This is the part of a sheet gripper that touches the work. It seals on smooth, lightly oiled sheet, lifts it off the stack and follows its slope. Heights are from the lip's plane, z = 0.

- Lip: 80 mm across. Nothing wider than 95 mm.
- Payload 4 kg at 60 kPa; sheet raised at least 10 mm by the vacuum alone; slopes of 8° followed.
- Stiffening ring, moulded in: aluminium, 52 mm across, z = 19 to 20.5, with eight 7 mm holes on a 41 mm circle for the rubber to pass through.
- Four screw heads on the ring's front, on a 25 mm circle, 7.6 mm across, reaching down to z = 16.8. Thin sheet must not touch them.
- Backing plate: a 34 mm spigot on the ring's rear face, a 60 mm flange at z = 27.5, and a 15 mm hub that goes through the ring's 15.3 mm bore to z = 17.5. The air is drawn out through the hub's middle. The joint must be airtight around the spigot.
- One mould; 2,000 cups a year.

Nitrile withstands the oil. A single rounded fold between lip and base gives both movements: it closes under vacuum to raise the sheet, by an expected 12 mm, and lets the lip tilt. Both are to be tested.

The throat is 51 mm across. At 60 kPa that area holds about 120 N, three times the payload's 39 N. The bellows walls are 1.8 mm, and the lip tapers to 0.8 mm so that it lies down on the sheet. The fold's crest is 83 mm.

Inside, eight ribs reach down to z = 16, so flat sheet meets them 0.8 mm before the screw heads; sheet that bows into the throat is to be tested. Pockets under the heads bare the ring, which keeps the screws from clamping on rubber.

On the back, a rib around the spigot stands 1.2 mm proud of the base. The flange squeezes its 8.2 mm height by 15%. A groove outside it keeps the walls even.

The mould's core is about 77 mm across inside the fold, so the throat stretches by half as the cup is stripped off. Two slides form the outside. The core alone forms the lip's sealing face, but the slides meet across the lip's back and close on the core at the lip's edge, so flash there must be trimmed.

CAD program (FreeCAD, mm):

```python
"""Bellows cup."""

import math
import FreeCAD as App
import Part
from FreeCAD import Vector

EDGE = 0.3  # gap between spigot and seal rib at the rib's top, and taper of the groove's sides
LIP_D = 80
LIP_EDGE = 0.8  # the thinnest edge that the mould fills
LIP_BEND_D, LIP_BEND_Z, LIP_BEND_R = 71, 1.9, 30  # the lip's back is slightly hollow
LIP_WALL = 1.1  # at that bend
LIP_LAND = 0.5  # flat that meets the work
WAIST_D, WAIST_Z, WAIST_R = 54, 5.5, 0.5  # where the cones of lip and fold meet, and the radius there
FOLD_D, FOLD_Z, FOLD_R = 83, 10.3, 1.8  # crest of the fold
NECK_D, NECK_Z, NECK_R = 59.5, 18, 1
BASE_D, BASE_Z = 63, 21  # where the base reaches its full size
CUP_H = 27.5
CUP_EDGE = 0.5
WALL = 1.8  # of the bellows
CREASE_R = 0.8  # inside the fold
THROAT_WALL = 1.5  # inside the waist's corner, and the radius there
FLOOR_Z = 17.5
RIBS, RIB_W, RIB_H, RIB_FROM, RIB_TO = 8, 2, 1.5, 17.5, 24  # keep thin work off the screw heads
HEAD_POCKET_D = 8.5  # bares the insert ring under each screw head
SEAL_RIB_W, SEAL_RIB_PROUD = 3, 1.2  # squeezed 15% by the back plate
RELIEF_D, RELIEF_DEEP = 52, 4.5  # keeps the base's walls even
RING_D = 52
RING_T = 1.5
RING_Z = 19
KEY_HOLES, KEY_HOLE_D, KEY_PCD = 8, 7, 41  # the rubber flows through these
SCREWS = 4
SCREW_PCD = 25
SPIGOT_D = 34
PLATE_X = RING_Z + RING_T


def fold_flank(point, side, radius):
    """Slope of the cone from a crease (r, z) that touches a circle of that radius in the fold's crest."""
    dr, dz = FOLD_D / 2 - FOLD_R - point[0], FOLD_Z - point[1]
    return math.tan(math.atan2(dz, dr) + side * math.asin(radius / math.hypot(dr, dz)))


def bellows_outlines():
    """Corners (r, z, fillet) of the cup's outside and of its inside, each from the lip to the base."""
    waist, neck = (WAIST_D / 2, WAIST_Z), (NECK_D / 2, NECK_Z)
    front, rear = fold_flank(waist, -1, FOLD_R), fold_flank(neck, 1, FOLD_R)

    def crest(a, b):
        r = (b[1] - a[1] + front * a[0] - rear * b[0]) / (front - rear)
        return r, a[1] + front * (r - a[0])

    inner_waist = (waist[0], waist[1] + WALL * math.hypot(1, front))
    inner_neck = (neck[0], neck[1] - WALL * math.hypot(1, rear))
    lip_bend, lip_root = (LIP_BEND_D / 2, LIP_BEND_Z - LIP_WALL), (waist[0], waist[1] - WALL)
    lip = (lip_root[1] - lip_bend[1]) / (lip_root[0] - lip_bend[0])
    throat, throat_r = waist[0] - THROAT_WALL, THROAT_WALL
    outside = [(LIP_D / 2, 0, 0), (LIP_D / 2, LIP_EDGE, 0), (LIP_BEND_D / 2, LIP_BEND_Z, LIP_BEND_R), (*waist, WAIST_R), (*crest(waist, neck), FOLD_R), (*neck, NECK_R),
               (BASE_D / 2, BASE_Z, NECK_R), (BASE_D / 2, CUP_H, CUP_EDGE)]
    inside = [(LIP_D / 2 - LIP_LAND, 0, 0), (*lip_bend, LIP_BEND_R), (throat, lip_root[1] + lip * (throat - waist[0]), throat_r), (throat, inner_waist[1] + front * (throat - waist[0]), throat_r),
              (*crest(inner_waist, inner_neck), CREASE_R), (neck[0] + (FLOOR_Z - inner_neck[1]) / rear, FLOOR_Z, WALL)]
    return outside, inside


def rounded_section(corners):
    """A half section in the XZ plane from corners (r, z, fillet)."""
    points = [Vector(r, 0, z) for r, z, _ in corners]
    bends = []  # start, middle and end of each corner's arc
    for i, point in enumerate(points):
        radius = corners[i][2]
        if not radius:
            bends.append((point, point, point))
            continue
        back = (points[i - 1] - point).normalize()
        ahead = (points[(i + 1) % len(points)] - point).normalize()
        half = back.getAngle(ahead) / 2
        setback = radius / math.tan(half)
        middle = point + (back + ahead).normalize() * (radius / math.sin(half) - radius)
        bends.append((point + back * setback, middle, point + ahead * setback))

    edges = []
    for i, (start, middle, end) in enumerate(bends):
        edges.append(Part.LineSegment(bends[i - 1][2], start).toShape())
        if corners[i][2]:
            edges.append(Part.Arc(start, middle, end).toShape())
    return Part.Face(Part.Wire(edges))


def polar(shape, count, start_angle=0):
    """Copies of a shape, evenly spaced about the Z axis."""
    return [shape.rotated(Vector(0, 0, 0), Vector(0, 0, 1), start_angle + i * 360 / count) for i in range(count)]


def cup_envelope():
    """The cup's outside as one solid, with the seal rib and relief in its back."""
    outside, _ = bellows_outlines()
    rib_in = SPIGOT_D / 2 + EDGE
    rib_out, floor = rib_in + SEAL_RIB_W, CUP_H - RELIEF_DEEP
    back = [(RELIEF_D / 2, CUP_H, CUP_EDGE), (RELIEF_D / 2 - EDGE, floor, 1), (rib_out + EDGE, floor, 1), (rib_out, CUP_H + SEAL_RIB_PROUD, 1),
            (rib_in, CUP_H + SEAL_RIB_PROUD, 1), (SPIGOT_D / 2 + 0.1, PLATE_X, 0), (0, PLATE_X, 0), (0, 0, 0)]
    return rounded_section(outside + back).revolve(Vector(0, 0, 0), Vector(0, 0, 1), 360)


def cup_room():
    """The room inside the cup, down to the insert ring at the hub and the screw heads."""
    _, inside = bellows_outlines()
    room = rounded_section(inside + [(0, FLOOR_Z, 0), (0, 0, 0)]).revolve(Vector(0, 0, 0), Vector(0, 0, 1), 360)

    r = RIB_W / 2
    a, b = Vector(RIB_FROM + r, -r, FLOOR_Z), Vector(RIB_TO - r, -r, FLOOR_Z)
    c, d = Vector(RIB_TO - r, r, FLOOR_Z), Vector(RIB_FROM + r, r, FLOOR_Z)
    slot = Part.Wire([
        Part.LineSegment(a, b).toShape(),
        Part.Arc(b, Vector(RIB_TO, 0, FLOOR_Z), c).toShape(),
        Part.LineSegment(c, d).toShape(),
        Part.Arc(d, Vector(RIB_FROM, 0, FLOOR_Z), a).toShape(),
    ])
    rib = Part.Face(slot).extrude(Vector(0, 0, -RIB_H))
    room = room.cut(polar(rib, RIBS, 180 / RIBS))

    depth = RING_Z - FLOOR_Z
    hub = Part.makeCylinder(SCREW_PCD / 2 - HEAD_POCKET_D / 2 + 1, depth, Vector(0, 0, FLOOR_Z))
    pocket = Part.makeCylinder(HEAD_POCKET_D / 2, depth, Vector(SCREW_PCD / 2, 0, FLOOR_Z))
    hub = hub.multiFuse(polar(pocket, SCREWS)).removeSplitter()
    return room.fuse(hub).removeSplitter()


def ring_outline():
    disc = Part.Face(Part.Wire(Part.Circle(Vector(0, 0, 0), Vector(0, 0, 1), RING_D / 2).toShape()))
    hole = Part.Face(Part.Wire(Part.Circle(Vector(KEY_PCD / 2, 0, 0), Vector(0, 0, 1), KEY_HOLE_D / 2).toShape()))
    return disc.cut(polar(hole, KEY_HOLES)).Faces[0]


envelope, room, ring = cup_envelope(), cup_room(), ring_outline()
cup = envelope.cut(room)
cup = cup.cut(ring.translated(Vector(0, 0, RING_Z)).extrude(Vector(0, 0, RING_T)))

result = cup.removeSplitter()
Part.show(result)
```
